- Carries one side of a clean-air hood on the tub below it. The hood's wall is 1.5 mm 316L sheet. Datum: the wall's inner face is x = 0, the hood's front y = 0, the joint with the tub z = 0.
- A flat tub ledge, 20 wide, lies under the joint from y 30 to 630. At x 11.5 it has M5 threads at y 450 and 590, and an upright pin, 5 in diameter and 8 high, at y 110. Cap screws with 8.5 heads come from above.
- Hood and tub are both welded shells, so these points may be out by 0.8 in any direction.
- Room along the wall: y 22 to 648.
- Load: half of a hood estimated at 50 kg, 50 × 9.81 / 2 = 245 N.
- Vapour of dilute ammonia and isopropanol.
- One part must serve the left and right walls: 50 a year.

This part needs one flat face on the tub's ledge and another on the wall, so rolled angle already has the right shape. I saw 600 mm of 20 x 20 x 3 angle in 316L, which welds to the hood's wall and stands the vapour. The upright leg takes the weld, and the flat leg lies on the tub.

The holes are 6.6 for 5 mm screws and pins. That gives the 0.8 mm of play in every direction that two welded shells need, and an 8.5 mm screw head still covers the hole when it sits fully to one side.

Each side uses three holes, but I drill six: at 120, 220 and 260 either side of the middle, all 11.5 from the wall. On the opposite wall the angle is turned end for end, and the symmetrical pattern still meets both threads and the pin. One drawing and one drilling set-up then serve both sides.

The part in FreeCAD (millimetres):

```python
"""Hood ledge. Drawn upside down, its upright leg below z = 0; the middle of its length is y = 0 here, and y 330 from the hood's front."""

import FreeCAD as App
import Part
from FreeCAD import Vector

CLEAR = {3: 3.4, 4: 4.5, 5: 5.5, 6: 6.6, 8: 9, 10: 11, 12: 12.5, 16: 16.5, 22: 22.3}  # holes for screws and panel threads
PLATE = 3
RIM_LEDGE = 20
LEDGE_Y = 30
LEDGE_L = 600
RIM_BOLT_IN, RIM_BOLT_Y, RIM_PIN_Y = 11.5, (450, 590), 110  # screws and pin from the wall; screws, then pin, from the hood's front


def both(size):
    return -size / 2, size / 2


RIM_HOLES = [(RIM_BOLT_IN, along) for y in RIM_BOLT_Y for along in both(2 * (y - LEDGE_Y) - LEDGE_L)]  # for either hand


def pierce(shape, diameter, spots, reach=500):
    """Holes right through, along z."""
    return shape.cut([Part.makeCylinder(diameter / 2, 2 * reach, Vector(x, y, -reach)) for x, y in spots])


def angle_bar(leg, length=LEDGE_L):
    points = [(0, 0), (leg, 0), (leg, -PLATE), (PLATE, -PLATE), (PLATE, -leg), (0, -leg)]
    outline = Part.makePolygon([Vector(x, -length / 2, z) for x, z in points + points[:1]])
    return Part.Face(outline).extrude(Vector(0, length, 0))


ledge = angle_bar(RIM_LEDGE)
ledge = pierce(ledge, CLEAR[6], RIM_HOLES + [(RIM_BOLT_IN, along) for along in both(LEDGE_L - 2 * (RIM_PIN_Y - LEDGE_Y))])  # wide for M5 and the pins, as both shells are welded

result = ledge
Part.show(result)
```
